- Body-side plate of a right-hand mecanum wheel; holds one end of 11 free rollers.
- Datum: the wheel's axle; z = 0 at mid-wheel, z toward the body, whose wall is at z = 41.
- Rollers: axes cross z = 0 at 64 mm radius, every 32.73° from 0°, leaning 45° anticlockwise seen from the body. Each ends in an 11 mm flange, 32 mm along its axis. Treads: 24 mm across, 17.7 mm at their ends, 29.5 mm along.
- Roller screws: M4, 7 mm heads, fitted from this side.
- Spacer: face at z = 16, 40 mm bore; a 3 mm dowel stands 2.5 mm proud at 24 mm radius, -22.5°.
- Hub: 58 mm flange at z = 19, 31.97 mm spigot, 4 mm long.
- Eight M4 bolts, 48 mm circle, from 0°.
- Floor: 76 mm radius. Up to 430 N on one roller end.
- 200 a year.

Eleven slanted seats on a round plate would take long to cut from solid, so the plate is investment-cast in A356 with a lobe for each roller. Only the seats, the centre and the holes are machined.

Each lobe has a milled seat square to its roller, 32 mm along the axis, and a second face at 37.5 mm for the screw's head. The screw clamps 5.5 mm of metal through a 4.2 mm hole. The notch's free flank leans to stay clear of the tread.

The lobes reach about 73.4 mm radius, 2.6 mm short of the floor, and crown down to a flat face at z = 34, clear of the body's wall. Behind, the rim is hollow with walls of about 2 mm, to save weight.

A recess, 72 mm wide at its floor, takes the hub's flange against a 3 mm web. The web's 32 mm bore centres the plate on the hub, and its 39.97 mm spigot centres the spacer. A 3.1 mm hole over the dowel lines the lobes up with the far plate.

The model, in build123d:

```python
"""Inner plate right."""

import functools
import math
from build123d import *

WHEEL_R = 76
ROLLERS = 11
ROLLER_SLANT = 45
ROLLER_R = 12
ROLLER_CIRCLE = WHEEL_R - ROLLER_R  # from the axle to a roller's axis
SEAT = 32  # the lobe's face that the roller's flange bears on
SLEEVE_BORE = 4.2
AXLE_HEAD_SEAT = 37.5
AXLE_HEAD_ROOM = 8.4
PLATE_FACE, PLATE_BACK = 34, 18
LOBE_START = 8  # degrees from a roller's middle to the valley before its lobe
LOBE_BACK = (60, 62.5, 70, 73, 73.2, 72.5, 66, 61.5)  # radii through one pitch at the back; the lobes stay 2.6 off the floor
LOBE_FACE = (48, 48, 49.5, 54, 57.5, 58, 53.5, 49.5)  # and where the crown meets the flat face
LOBE_SCOOP = (0.55, 0.55, 0.3, 0, 0, 0, 0.35, 0.55)  # share of the crown's fullness that the valley between two ribs has lost at the face
LOBE_CROWN = ((0, 1), (0.9, 1), (0.98, 1), (1, 0))  # Bezier points of the crown: height and fullness, as shares
NOTCH_R, NOTCH_APEX, NOTCH_LEAN = 46, 15.5, 52  # the notch for the roller's end; its free flank leans 1 mm clear of the tread
RECESS_MOUTH, RECESS_D, RECESS_CONE, RECESS_FLOOR = 86, 72, 8, 19
PLATE_WALL = 2
PLATE_RIM_R = 57.5  # hollow back
WEB_BACK, PLATE_BORE, PLATE_SPIGOT, PLATE_SPIGOT_H = 16, 32, 40, 2
BOLT_CIRCLE = 48
BOLTS = 8
DOWEL_HOLE = 3.1
DOWEL_ANGLE = 180 / BOLTS
SLIP = 0.03  # comes off a spigot that centres
CLEAR = {3: 3.4, 4: 4.5, 5: 5.5}
LOW = (Align.CENTER, Align.CENTER, Align.MIN)


def polar(r, degrees):
    return r * math.cos(math.radians(degrees)), r * math.sin(math.radians(degrees))


def circle_of(diameter, count, start=0):
    return [polar(diameter / 2, start + 360 * k / count) for k in range(count)]


def chamfered(points):
    """An outline in which a corner (r, z, c) is broken by c."""
    out = []
    for k, p in enumerate(points):
        if not any(p[2:]):
            out.append(p[:2])
            continue
        for q in (points[k - 1], points[(k + 1) % len(points)]):
            share = p[2] / math.dist(p[:2], q[:2])
            out.append((p[0] + (q[0] - p[0]) * share, p[1] + (q[1] - p[1]) * share))
    return out


def half_section(*points):
    """The sketch of a round piece, as radius and height."""
    with BuildSketch(Plane.XZ) as section:
        Polygon(*chamfered(points), align=None)
    return section.sketch


def roller_frame(hand, k):
    """The middle of roller k, z along it toward the body. hand 1 is a right-hand helix."""
    return Rot(0, 0, 360 * k / ROLLERS) * Pos(ROLLER_CIRCLE, 0, 0) * Rot(-hand * ROLLER_SLANT, 0, 0)


def lobed_blank(hand, inset=0):
    """The wheel plate's skin, or what lies that far under it: a flat face that crowns down into one rib for each roller, with a scooped valley between."""
    crown, stations, pitch = Edge.make_bezier(*LOBE_CROWN), len(LOBE_BACK), 360 / ROLLERS
    with BuildPart() as blank:
        for height, fullness, _ in (crown.position_at(k / 10) for k in range(11)):
            radii = [face + (back - face) * fullness * (1 - scoop * height) - inset for back, face, scoop in zip(LOBE_BACK, LOBE_FACE, LOBE_SCOOP)]
            with BuildSketch(Plane.XY.offset(PLATE_BACK + (PLATE_FACE - PLATE_BACK) * height - inset / 2)):
                with BuildLine():
                    for start in (LOBE_START + pitch * k for k in range(ROLLERS)):
                        points = [Vector(polar(radii[k % stations], hand * (start + pitch * k / stations))) for k in range(stations + 1)]
                        ways = [Vector(polar(radii[0] * math.radians(pitch / stations), hand * (a + 90))) for a in (start, start + pitch)]
                        add(Edge.make_spline(points, ways, parameters=list(range(stations + 1)), scale=False))
                make_face()
        loft()
    return blank.part


NOTCH_TIP = SEAT / math.sin(math.radians(ROLLER_SLANT)) - NOTCH_APEX


def roller_notch(hand, stock=0):
    """Room for a roller's end: a V, one of whose flanks is the seat."""
    low, lean, tip = PLATE_BACK - 1, math.tan(math.radians(NOTCH_LEAN)), NOTCH_TIP - stock
    apex = NOTCH_APEX - stock * lean
    with BuildPart() as notch:
        with BuildSketch(Plane.YZ.offset(NOTCH_R)):
            Polygon((hand * (apex - (tip - low) * lean), low), (hand * (apex + tip - low), low), (hand * apex, tip), align=None)
        extrude(amount=WHEEL_R + 2 - NOTCH_R)
    return notch.part


def plate_hollow(hand):
    """The plate's hollow back; it keeps a wall under the valleys."""
    inner, under = RECESS_D / 2 + PLATE_WALL, PLATE_FACE - PLATE_WALL
    with BuildPart() as hollow:
        revolve(half_section((inner, PLATE_BACK - 1), (inner, under - RECESS_CONE + 1.5), (RECESS_MOUTH / 2 + 1, under), (PLATE_RIM_R - 6, under), (PLATE_RIM_R - 1, under - 4), (PLATE_RIM_R, PLATE_BACK - 1)), Axis.Z)
        add(lobed_blank(hand, PLATE_WALL + 0.4), mode=Mode.INTERSECT)
    return hollow.part


def plate_recess(stock=0):
    return half_section((0, RECESS_FLOOR + stock), (RECESS_D / 2, RECESS_FLOOR + stock, stock), (RECESS_D / 2, PLATE_FACE - RECESS_CONE), (RECESS_MOUTH / 2, PLATE_FACE), (RECESS_MOUTH / 2, PLATE_FACE + 1), (0, PLATE_FACE + 1))


def plate_web(stock=0):
    """What stands behind the plate's back: the face for the spacer and the spigot that centres it."""
    spigot, outer = (PLATE_SPIGOT - SLIP) / 2 + stock, RECESS_D / 2 + PLATE_WALL
    end = WEB_BACK - PLATE_SPIGOT_H - stock
    return half_section((0, end), (spigot, end, 0.4), (spigot, WEB_BACK - stock), (outer, WEB_BACK - stock, 1), (outer, PLATE_BACK), (0, PLATE_BACK))


@functools.cache
def wheel_plate(hand):
    with BuildPart() as plate:
        add(lobed_blank(hand))
        add(plate_hollow(hand), mode=Mode.SUBTRACT)
        with PolarLocations(0, ROLLERS):
            add(roller_notch(hand), mode=Mode.SUBTRACT)
        revolve(plate_web(), Axis.Z)
        revolve(plate_recess(), Axis.Z, mode=Mode.SUBTRACT)
        Cylinder(PLATE_BORE / 2, PLATE_FACE, align=LOW, mode=Mode.SUBTRACT)
        with Locations(*circle_of(BOLT_CIRCLE, BOLTS)):
            Cylinder(CLEAR[4] / 2, PLATE_FACE, align=LOW, mode=Mode.SUBTRACT)
    return plate.part


def head_facet(hand):
    """Room on an inner plate's lobe for the head of the roller's screw; its slanted face is the head's seat."""
    along, up = polar(AXLE_HEAD_SEAT, ROLLER_SLANT)
    shift, low, high = polar(AXLE_HEAD_ROOM / 2, ROLLER_SLANT)[0], PLATE_BACK, PLATE_FACE + 1
    clear = along + up - low + AXLE_HEAD_ROOM / 2  # runs out of the lobe, so that no fin is left
    with BuildPart() as facet:
        with BuildSketch(Plane.YZ.offset(ROLLER_CIRCLE - AXLE_HEAD_ROOM / 2)):
            Polygon(*[(hand * y, z) for y, z in ((along - shift, up + shift), (along + up - low, low), (clear, low), (clear, high), (along - shift, high))], align=None)
        extrude(amount=ROLLER_R, dir=(1, 0, 0))
    return facet.part


hand = 1

with BuildPart() as plate:
    add(wheel_plate(hand))
    with PolarLocations(0, ROLLERS):
        add(head_facet(hand), mode=Mode.SUBTRACT)
    with Locations(*[roller_frame(hand, k) * Pos(0, 0, SEAT - 1) for k in range(ROLLERS)]):
        Cylinder(SLEEVE_BORE / 2, AXLE_HEAD_SEAT - SEAT + 2, align=LOW, mode=Mode.SUBTRACT)
    with Locations(polar(BOLT_CIRCLE / 2, -DOWEL_ANGLE)):
        Cylinder(DOWEL_HOLE / 2, PLATE_FACE, align=LOW, mode=Mode.SUBTRACT)

result = plate.part
```
